Both ends of a plastic channel, 29.5 mm deep and 16 mm high, need closing, with 2 mm of room beyond each end; that makes 40,000 closures a year. From the open front and mid-height, three live strips lie at heights 0 and ±3.8 mm in 2.4 mm slots, from 10.1 to 26.1 mm deep, and end 3.25 mm inside the channel; partitions between them start at 1.5 mm, the outer walls have grooves from 4.2 to 10.1 mm deep with floors at ±6.4 mm (otherwise ±5, flaring to ±6 forwards), and the front edges are stepped back 1 mm over a depth of 3 mm, top and bottom. The closure must stop the strips lengthwise, close the corner of the open front, and pass a 75 N pull on the channel, directed away from its open front, into the strips' front edges, at about 90 °C and to V-0.

The channel is symmetrical about mid-height where the cap fits, so one shape can close both ends. It is injection moulded in V-0 polycarbonate, with half a degree of draft and no undercut.

The plate is 2 mm thick, follows the stepped front edges and lies 0.2 mm inside the top and bottom. Ribs and fingers are 1.2 mm thick, 0.6 of the plate, to limit sink marks.

Three ribs, 3 mm long, stop the strips with 0.25 mm of play. Three fingers, 9 mm long, overlap the strips by 5.75 mm and stand 0.1 mm ahead of them. The outer two are angles: one leg is a key in the wall groove, the other stands in front of the strip. The pull runs from groove to key to strip, and bends that leg to 38 × 1.1 / (5.75 × 1.1² / 6) = 36 MPa, against about 40 at hot yield.

Epoxy in the 0.1 mm gaps only keeps the cap from sliding out. A 4 mm tab closes the corner of the front.

CAD program (CadQuery, mm):

```python
"""End cap. Fits either end. z = 0 lies on the end of the housing, +z points into it, x runs to its back."""

import cadquery as cq

SPINE_WIDTH = 16
SPINE_PLAY = 0.1  # to the fingers of the caps
DEPTH = 29.5
WALL = 3
MOUTH_WALL = 2  # the outer walls taper to this at the open side
PARTITION = 1.4
SLOT = 2.4  # chamber for one spine
KEYWAY_Y = 4.2  # a keyway in each outer wall runs from here to the spines
KEYWAY_WALL = 1.6
LIP_WIDTH = 3
LIP_STEP = 1  # the bottom wall has the same lip, so that one cap fits both ends
PARTITION_Y = 1.5  # the partitions end behind the tabs of the caps
EDGE_R = 0.4
CAP_THICK = 2
CAP_SEAM = 0.2  # by which the cap lies under the top and the bottom of the profile
CAP_CORNER_R = 0.3
CAP_EDGE_R = 0.25
TAB_LENGTH = 4
CAP_PLAY = 0.1  # glue line
RIB_THICK = 1.2
RIB_WIDTH = 12
RIB_LENGTH = 3  # keeps the spines back from the ends of the partitions
FINGER_LENGTH = 9
DRAFT = 0.5
CHAMBER_PITCH = SLOT + PARTITION
HEIGHT = 2 * (WALL + CHAMBER_PITCH) + SLOT
CHAMBER_Z = [HEIGHT / 2 + i * CHAMBER_PITCH for i in (-1, 0, 1)]
CHAMBER_DEPTH = DEPTH - WALL
SPINE_BACK = CHAMBER_DEPTH - EDGE_R  # it seats in the rounded corner of its chamber
SPINE_FRONT = SPINE_BACK - SPINE_WIDTH
SPINE_Y = SPINE_BACK - SPINE_WIDTH / 2

key_front, finger_back = KEYWAY_Y + CAP_PLAY, SPINE_FRONT - SPINE_PLAY
key_face = HEIGHT / 2 - KEYWAY_WALL - CAP_PLAY
leg = key_face - CHAMBER_PITCH + RIB_THICK / 2
tab_wall = MOUTH_WALL + (WALL - MOUTH_WALL) * PARTITION_Y / KEYWAY_Y

lip_y, plate_y = HEIGHT / 2 - LIP_STEP, HEIGHT / 2 - CAP_SEAM
plate = (
    cq.Sketch()
    .polygon(
        [
            (0, -lip_y),
            (LIP_WIDTH, -lip_y),
            (LIP_WIDTH, -plate_y),
            (DEPTH, -plate_y),
            (DEPTH, plate_y),
            (LIP_WIDTH, plate_y),
            (LIP_WIDTH, lip_y),
            (0, lip_y),
            (0, -lip_y),
        ]
    )
    .vertices()
    .fillet(CAP_CORNER_R)
)
cap = (
    cq.Workplane("XY")
    .placeSketch(plate)
    .extrude(-CAP_THICK, taper=DRAFT)
    .faces("<Z")
    .edges()
    .fillet(CAP_EDGE_R)
)

# A finger in front of each spine; the outer two are angles, whose flat legs are keys in the keyways
fingers = (
    cq.Workplane("XY")
    .pushPoints([(key_front, i * (key_face - RIB_THICK / 2)) for i in (-1, 0, 1)])
    .rect(finger_back - key_front, RIB_THICK, centered=(False, True))
    .extrude(FINGER_LENGTH, taper=DRAFT)
)
legs = (
    cq.Workplane("XY")
    .pushPoints([(finger_back - RIB_THICK, i * (key_face - leg / 2)) for i in (-1, 1)])
    .rect(RIB_THICK, leg, centered=(False, True))
    .extrude(FINGER_LENGTH, taper=DRAFT)
)
ribs = (  # a rib stops the end of each spine
    cq.Workplane("XY")
    .pushPoints([(SPINE_Y, z - HEIGHT / 2) for z in CHAMBER_Z])
    .rect(RIB_WIDTH, RIB_THICK)
    .extrude(RIB_LENGTH, taper=DRAFT)
)
cap = cap.union(fingers.union(legs)).union(ribs)

inside = cq.selectors.BoxSelector(
    (KEYWAY_Y, -key_face - CAP_PLAY, -CAP_PLAY),
    (SPINE_BACK, key_face + CAP_PLAY, FINGER_LENGTH + CAP_PLAY),
)
cap = cap.edges(inside).fillet(CAP_EDGE_R)  # roots, corners and tips

tab = (  # the tab that closes the corner of the open side
    cq.Workplane("XY")
    .rect(PARTITION_Y - CAP_PLAY, HEIGHT - 2 * (tab_wall + CAP_PLAY), centered=(False, True))
    .extrude(TAB_LENGTH, taper=DRAFT)
)

result = cap.union(tab)
```
